Front end of a 100 W servo motor, and its tie to the machine. Stations run rearward from the mounting face; angles are seen from behind.
- Machine: pilot 30 h7, 2.5 mm high; M4 clearance holes at 45° and 225° on a 46 mm circle; 40 mm square.
- Bearing 22 x 7 mm, front face at 0, outer ring sliding. A spring in front of it takes 1.1 mm and pushes with up to 100 N. A 9.8 mm collar turns through the front.
- Stator core, 11.5 to 43 mm, to be centred, stopped, earthed and cooled (25 W). It offers round seats of 18.2 mm radius at 135° and 315°, each between keys 6.3 mm from the axis planes. Its front insulator, 35.1 mm across between those seats, reaches forward to 7 mm with the windings.
- M3 screws at 135° and 315° on the 46 mm circle arrive from behind and end at 0.8 mm.
- Earth terminal: M2 screw at x -11.6, y 16.35, station 44.2.
- Loads: 138 N radial, 0.95 N m.
- Resin is moulded round it. 60,000 a year.

The core has to be held and cooled from the flange, so I grow two legs from it, into the corners that the M4 screws leave free. At this volume flange and legs are one A380 die casting, with 0.6° of draft on the legs.

The legs are bored to 36.36 mm, 0.04 mm under the core's seats, so they grip it. The bore stops at 11.5 mm and leaves a shoulder of about 0.5 mm as the core's stop. The bearing's seat, 22.01 mm, is bored in the same chucking, so bearing and core share an axis.

The seat runs from 1.1 mm ahead of the mounting face, for the spring, back to 6.7 mm in a short boss. That leaves a 1.4 mm web in the pilot, with a 10.6 mm hole that clears the collar by 0.4 mm.

The 5 mm flange carries the M3 threads. The M2 hole goes into a leg's end, with only 0.6 to 0.9 mm of metal beside it.

CAD program (build123d, mm):

```python
"""Front bracket."""

from functools import cache
from math import cos, radians, tan
from build123d import *

SIDE, FLANGE_T, FLANGE_R = 40, 5, 2
PILOT_D, PILOT_H, PILOT_UNDER = 30, 2.5, 0.01
MOUNT_PCD, MOUNT_D = 46, 4.5
CORNER = MOUNT_PCD / 2 * cos(radians(45))
MOUNT_HOLES = [(CORNER, CORNER), (-CORNER, -CORNER)]
TIE_HOLES = [(-CORNER, CORNER), (CORNER, -CORNER)]
DRAFT, CAST_DRAFT, CORE_DRAFT = 0.6, 1.5, 4
LEAD_IN = 0.3
JOINT_AT = 50
BEARING = (8, 22, 7, 12.5, 13)
FRONT_BEARING_AT = 0
BEARING_SEAT_D = BEARING[1] + 0.01  # H6; only the inner rings are pressed
WAVE_GAP = 1.1
STACK_AT = 11.5
CORE_R = 18.2
CORE_KEY = 6.3
TAB_T = 0.6
EARTH_HOLE = (-11.6, 16.35)
EARTH_DRILL_L = 6.2
OUTLET_AT = 44.5
SHAFT_HOLE_D = 10.6
FRONT_BOSS_D, FRONT_BOSS_AT = 25.4, 6.7
LEG_FLAT, LEG_ROOT_R, LEG_BORE_D, LEG_END_AT = 18.6, 17.6, 2 * CORE_R - 0.04, OUTLET_AT - TAB_T / 2
TIE_HOLE_D = 3.4
BASE = (Align.CENTER, Align.CENTER, Align.MIN)
TOP = (Align.CENTER, Align.CENTER, Align.MAX)


def slope(angle):
    return tan(radians(angle))


def level(z):
    return Plane.XY.offset(z)


def rounded(points, radii):
    """A polygon with a radius of its own at each corner."""
    with BuildSketch() as sketch:
        Polygon(*points, align=None)
        for point, radius in zip(points, radii):
            if radius:
                fillet(sketch.vertices().sort_by_distance((*point, 0))[0], radius)
    return sketch.sketch


def tie_pins(stock=0.0):
    """The ways of the tie screws through legs and body."""
    reach = JOINT_AT - FLANGE_T + stock
    with BuildPart() as part:
        with Locations((0, 0, FLANGE_T)), Locations(*TIE_HOLES):
            Cone(TIE_HOLE_D / 2, TIE_HOLE_D / 2 + reach * slope(DRAFT), reach, align=BASE)
    return part.part


@cache
def front_legs():
    """As cast"""
    reach, far = LEG_END_AT - FLANGE_T, 2 * CORNER - LEG_FLAT
    points = [(-CORE_KEY, CORE_KEY), (-CORE_KEY, LEG_FLAT), (-far, LEG_FLAT), (-LEG_FLAT, far), (-LEG_FLAT, CORE_KEY)]
    with BuildPart() as part:
        for side in (1, -1):
            section = rounded([(side * x, side * y) for x, y in points], [0, 0.8, 0, 0, 0.8])
            extrude(level(FLANGE_T) * section, amount=reach, dir=(0, 0, 1), taper=DRAFT)
        with Locations((0, 0, FLANGE_T)):
            Cone(LEG_ROOT_R, LEG_ROOT_R + reach * slope(DRAFT), reach, align=BASE, mode=Mode.SUBTRACT)
        add(tie_pins(), mode=Mode.SUBTRACT)
    return part.part


def front_casting(stock=0.0):
    """The front bracket's outside, with stock on the mounting face."""
    with BuildPart() as part:
        with BuildSketch(level(FLANGE_T)):
            RectangleRounded(SIDE, SIDE, FLANGE_R)
        extrude(amount=FLANGE_T + stock, dir=(0, 0, -1), taper=CAST_DRAFT)
        with BuildSketch(level(FLANGE_T)):
            Circle(FRONT_BOSS_D / 2)
        extrude(amount=FRONT_BOSS_AT - FLANGE_T, taper=CORE_DRAFT)
        add(front_legs())
    return part.part


def front_bore():
    """Radius and station along the front bracket's bore, from the boss to the pilot's face."""
    seat, floor = BEARING_SEAT_D / 2, FRONT_BEARING_AT - WAVE_GAP
    return [(seat + LEAD_IN, FRONT_BOSS_AT), (seat, FRONT_BOSS_AT - LEAD_IN), (seat, floor), (SHAFT_HOLE_D / 2, floor), (SHAFT_HOLE_D / 2, -PILOT_H)]


@cache
def make_front_bracket():
    with BuildPart() as part:
        add(front_casting())
        Cylinder((PILOT_D - PILOT_UNDER) / 2, PILOT_H, align=TOP)
        chamfer(part.edges().group_by(Axis.Z)[0], LEAD_IN)
        with BuildSketch(Plane.XZ):
            Polygon((0, FRONT_BOSS_AT), *front_bore(), (0, -PILOT_H), align=None)
        revolve(axis=Axis.Z, mode=Mode.SUBTRACT)
        with Locations(level(LEG_END_AT)):
            CounterSinkHole(LEG_BORE_D / 2, LEG_BORE_D / 2 + LEAD_IN, LEG_END_AT - STACK_AT, 90)
            with Locations(EARTH_HOLE):
                Cylinder(2 / 2, EARTH_DRILL_L, align=TOP, mode=Mode.SUBTRACT)  # M2
        with Locations(*MOUNT_HOLES):
            Hole(MOUNT_D / 2)
        with Locations(*TIE_HOLES):
            Hole(3 / 2)  # M3
    return part.part


result = make_front_bracket()
```
